A flexible wall separates paint from the spring chamber of a pressure regulator and senses the outlet pressure.
- Rim: between two 93 mm flanges with a 63 mm opening, edges rounded to 1.5 mm. Six 6.35 mm screws on an 80 mm circle pass through and pull the flanges to about 1.25 mm apart.
- Centre: on a 20 mm shoulder, sharing a fixed gap of 1.55 mm with a 0.5 mm fibre gasket. A 38 mm washer backs it on the dry side.
- The centre moves 2.3 mm toward the paint and 0.5 mm away from it.
- Pressure 0.5 to 7.5 bar in use, 17.2 bar when the line is flushed.
- Water-based and solvent paints on one side, air on the other; 5 to 40 °C.
- 4,000 a year, plus spares.

The wall must bend easily, seal where it is clamped and still hold 17.2 bar across a free ring 12.5 mm wide. Plain rubber would stretch, so the sheet is nitrile on woven nylon, with PTFE bonded to the paint side against solvents.

Even bulged to a half circle, the ring pulls with 1.72 × 12.5 / 2 = 10.8 N/mm, and more when flatter. The fabric is therefore specified at 50 N/mm or more.

A thickness of 1.5 mm suits both clamps. The rim is squeezed by 0.25 mm, or 17%. At the centre, sheet and gasket measure 2.0 mm in a 1.55 mm gap, and the softer rubber takes most of the 0.45 mm.

It is a flat ring cut with a steel-rule die, which is cheap to make and needs no mould. The centre hole is 20.2 mm, to slip over the shoulder, and the six screw holes are 6.8 mm.

The part in OpenSCAD (millimetres):

```openscad
// Diaphragm.

$fn = 96;

flange_d = 93;
bolt_circle = 80;
bolts = 6;
bolt_hole = 6.8;
diaphragm_t = 1.5;
diaphragm_hole = 20.2;

module flat_ring(d, hole, t) {
    linear_extrude(t)
        difference() {
            circle(d = d);
            circle(d = hole);
        }
}

module diaphragm() {
    eps = 0.01;
    difference() {
        flat_ring(flange_d, diaphragm_hole, diaphragm_t);
        for (i = [0 : bolts - 1])
            rotate(i * 360 / bolts)
                translate([bolt_circle / 2, 0, -eps])
                    cylinder(d = bolt_hole, h = diaphragm_t + 2 * eps);
    }
}

diaphragm();
```
